A servo motor with a 60 mm square flange, 50 mm pilot 3 mm high and four M4 on a 70 mm circle is to be mounted on the end of a coupling housing, and must come off on site without disturbing the rest. From the housing's end face and the shaft's axis: M3 threads lie on a 21.5 mm radius at 0, 60, 120 and 180° round the lower half, 3 mm dowels 19 mm to each side and 11 below; the motor's 20 mm coupling hub reaches 5.5 mm toward the motor, and its clamp screw, with a 4.5 mm head, lies across the axis 2.3 mm from the face and 6.7 above the axis, and is turned from one side. Peak torque is 1.9 N m, and 300 plates a year are needed. The motor drives a lift through a ball screw, and its brake alone keeps the 200 N load from turning the screw back.

The plate must centre the motor, clear the hub and let a key in. I mill it from 6061-T6, 60 mm square to match the motor.

Its thickness is a sum: 5.5 mm of hub, 3 of motor pilot and 0.5 between them make 9. The 50 mm recess is 3.3 deep for the pilot, and a 26 mm bore passes the hub with 3 mm all round.

The motor covers the plate's own screws, so these M3 heads are sunk until 2.6 mm is left under them. They end 0.1 mm below the recess floor. The motor's M4 screws go into threads in the plate, so the motor comes off alone. The brake goes with it, and the load would then run down: before these screws or the hub's clamp screw are loosened, the lift must rest on its lower bumper or be propped.

A slot from one side, 5 mm wide and 4.7 deep, lets the clamp screw and its key reach the hub. Two dowel holes put the motor's centre back in place if the plate is removed.

The model, in CadQuery:

```python
"""Motor adapter. Takes a 60 mm servo flange: pilot 50 H7, four M4 on a 70 circle."""

from math import cos, radians, sin, sqrt
import cadquery as cq

CLEAR = {1.6: 1.8, 2: 2.4, 2.5: 2.7, 3: 3.4, 4: 4.5, 5: 5.5}
COUNTERBORE = {1.6: 3.2, 2.5: 5.0, 3: 6.0, 4: 7.4, 5: 9.5}
LEAD_IN = 0.4  # chamfer on the recess and the dowel holes
HOUSING_EDGE = 0.4
BAY_HOLES = [(21.5 * cos(radians(a)), 21.5 * sin(radians(a))) for a in (0, -60, -120, -180)]
BAY_DOWELS = [(-19, -11), (19, -11)]
DOWEL_D = 3
ADAPTER_T, ADAPTER_R = 9, 2
ADAPTER_WAY, ADAPTER_RECESS, ADAPTER_GRIP = 26, 3.3, 2.6
KEY_WAY_W, KEY_WAY_DEPTH = 5, 4.7  # from the side to the motor hub's clamp screw
CLAMP_X = 6.7
MOTOR_W = 60
MOTOR_PILOT_D = 50
MOTOR_PCD = 70
CORNERS = [(u * MOTOR_PCD / sqrt(8), v * MOTOR_PCD / sqrt(8)) for u in (-1, 1) for v in (-1, 1)]


def underside(z):
    return cq.Workplane(cq.Plane((0, 0, z), (-1, 0, 0), (0, 0, -1)))


key_way = (
    cq.Workplane("XY")
    .box(MOTOR_W, KEY_WAY_W, KEY_WAY_DEPTH, centered=(False, True, False))
    .translate((-MOTOR_W, CLAMP_X, 0))
)

result = (
    cq.Workplane("XY")
    .box(MOTOR_W, MOTOR_W, ADAPTER_T, centered=(True, True, False))
    .edges("|Z")
    .fillet(ADAPTER_R)
    .faces("|Z")
    .edges()
    .chamfer(HOUSING_EDGE)
    .faces(">Z")
    .workplane(origin=(0, 0, 0))
    .cboreHole(ADAPTER_WAY, MOTOR_PILOT_D, ADAPTER_RECESS)
    .faces(">Z")
    .edges(cq.selectors.RadiusNthSelector(-1))
    .chamfer(LEAD_IN)
    .faces(">Z")
    .workplane(origin=(0, 0, 0))
    .pushPoints(CORNERS)
    .hole(4)
    .faces(">Z")
    .workplane(origin=(0, 0, 0))
    .pushPoints(BAY_HOLES)
    .cboreHole(CLEAR[3], COUNTERBORE[3], ADAPTER_T - ADAPTER_GRIP)
    .copyWorkplane(underside(0))
    .pushPoints(BAY_DOWELS)
    .cskHole(DOWEL_D, DOWEL_D + 2 * LEAD_IN, 90)
    .cut(key_way)
)
```
